This is the body of a slim air gripper that floats in a sleeve. Heights count from the finger tips. The sleeve has a 13 mm bore from 29 to 41.5 mm, which closes by 0.03 mm when the sleeve is pressed in and coated, and the body rises 8 mm in it. DIN 471 13 × 1 circlips stop it, with their working faces at 42 mm (underside) and 13.5 mm (top). A nose with an M10 × 0.5 spigot, 4.2 mm long, shoulders at 10.5 mm; a cap with the same thread, 5 mm long, closes the top on a copper ring at 44.5 mm. Inside, a piston with a 9 mm lip seal has its foot at 32.5 mm and moves down 1.8 mm; it needs a stop 0.5 mm beyond. An 8.1 mm spring stands at 18 mm, and fingers spanning 6.7 mm pass through. Air is at 6 bar, and 400 are needed each year.

The outside slides and the inside seals, so both are cut in one holding from 303 stainless bar, which needs no coating that would alter the fits. The outside is 12.92 mm, 0.08 mm under the sleeve's bore as turned, which leaves 0.05 mm of play in the fitted sleeve.

The bore steps down from the top: 9 mm for the seal, with its shoulder at 30.2 mm as the piston's last stop; 8.5 mm for the spring; and a 6.9 mm passage that lets the fingers through and leaves a rim for the spring. A short cone below the upper thread leads the seal in.

Pressure hardly loads it: 0.6 × 9/(2 × 1.96) is 1.4 MPa. Apart from the chamfered ends, the thinnest places are the circlip grooves over the threads, where the fine pitch leaves 1.2 mm.

Spanner flats 11 mm apart lie between 17 and 21 mm. With the body raised 8 mm, the sleeve's lower end is level with their top, so they never enter it.

CAD program (FreeCAD, mm):

```python
"""Housing."""

import FreeCAD as App
import Part
from FreeCAD import Vector

M10F = (10, 0.5)
BREAK, LEAD_IN = 0.4, 0.3  # chamfers on edges, and at tapped holes
ARM_Z = 30.5  # middle of the holder that the sleeve is pressed into
HOLDER_H = 17
SLEEVE_BORE = 13
FLANGE_T = 2.5
SHIM_D, SHIM_T = 18, 0.5
CLIP_T, GROOVE_D, GROOVE_W = 1, 12.4, 1.1  # DIN 471, 13 x 1
FLOAT = 8
HOUSING_D, HOUSING_Z0, HOUSING_Z1 = SLEEVE_BORE - 0.08, 10.5, 44.5
SEAL_T = 1
CAP_FLATS = 11
CAP_SPIGOT = 5
HOUSING_TAP, HOUSING_CORE = 5, 6  # depth of thread and core hole at both ends
HOUSING_FLAT_Z, HOUSING_FLAT_H = 17, 4  # below the length that slides in the sleeve
BORE, BORE_LEAD, STROKE = 9, 1, 1.8
OVERTRAVEL = 0.5  # the fingers meet before the piston reaches its shoulder, so the air sets the pinch
PISTON_L = 8
POCKET_D, POCKET_Z, PASSAGE_D = 8.5, 18, 6.9
HOLDER_TOP = ARM_Z + HOLDER_H / 2
UPPER_CLIP_Z = HOLDER_TOP + FLANGE_T + SHIM_T
FLOAT_SEAT_Z = ARM_Z - HOLDER_H / 2 - FLOAT
LOWER_CLIP_Z = FLOAT_SEAT_Z - SHIM_T - CLIP_T
GROOVES_Z = (LOWER_CLIP_Z, UPPER_CLIP_Z + CLIP_T - GROOVE_W)
CAP_Z = HOUSING_Z1 + SEAL_T
PISTON_Z = CAP_Z - CAP_SPIGOT - PISTON_L
SHOULDER_Z = PISTON_Z - STROKE - OVERTRAVEL


def core(thread):
    return thread[0] - thread[1]


def beyond_flats(across_flats, height, z=0):
    """What two spanner flats, facing +X and -X, take off a round piece."""
    return [
        Part.makeBox(across_flats, 2 * across_flats, height, Vector(x, -across_flats, z))
        for x in (across_flats / 2, -1.5 * across_flats)
    ]


housing = Part.makeCylinder(HOUSING_D / 2, HOUSING_Z1 - HOUSING_Z0, Vector(0, 0, HOUSING_Z0))
housing = housing.makeChamfer(BREAK, [e for e in housing.Edges if isinstance(e.Curve, Part.Circle)])
for z in GROOVES_Z:
    ring = Part.makeCylinder(SHIM_D / 2, GROOVE_W, Vector(0, 0, z))
    housing = housing.cut(ring.cut(Part.makeCylinder(GROOVE_D / 2, GROOVE_W, Vector(0, 0, z))))
for side in beyond_flats(CAP_FLATS, HOUSING_FLAT_H, HOUSING_FLAT_Z):
    housing = housing.cut(side)

# Fingers' passage, spring pocket and piston bore
for d, z in ((PASSAGE_D, HOUSING_Z0), (POCKET_D, POCKET_Z), (BORE, SHOULDER_Z)):
    housing = housing.cut(Part.makeCylinder(d / 2, HOUSING_Z1 - z, Vector(0, 0, z)))

# Threads for cap and nose, and the seal's lead-in
for z, inward in ((HOUSING_Z1, Vector(0, 0, -1)), (HOUSING_Z0, Vector(0, 0, 1))):
    end = Vector(0, 0, z)
    housing = housing.cut(Part.makeCylinder(core(M10F) / 2, HOUSING_CORE, end, inward))
    housing = housing.cut(Part.makeCylinder(M10F[0] / 2, HOUSING_TAP, end, inward))
    housing = housing.cut(Part.makeCone(M10F[0] / 2 + LEAD_IN, M10F[0] / 2, LEAD_IN, end, inward))
mouth = HOUSING_Z1 - HOUSING_CORE
housing = housing.cut(Part.makeCone(BORE / 2, core(M10F) / 2, BORE_LEAD, Vector(0, 0, mouth - BORE_LEAD)))

result = housing.removeSplitter()
Part.show(result)
```
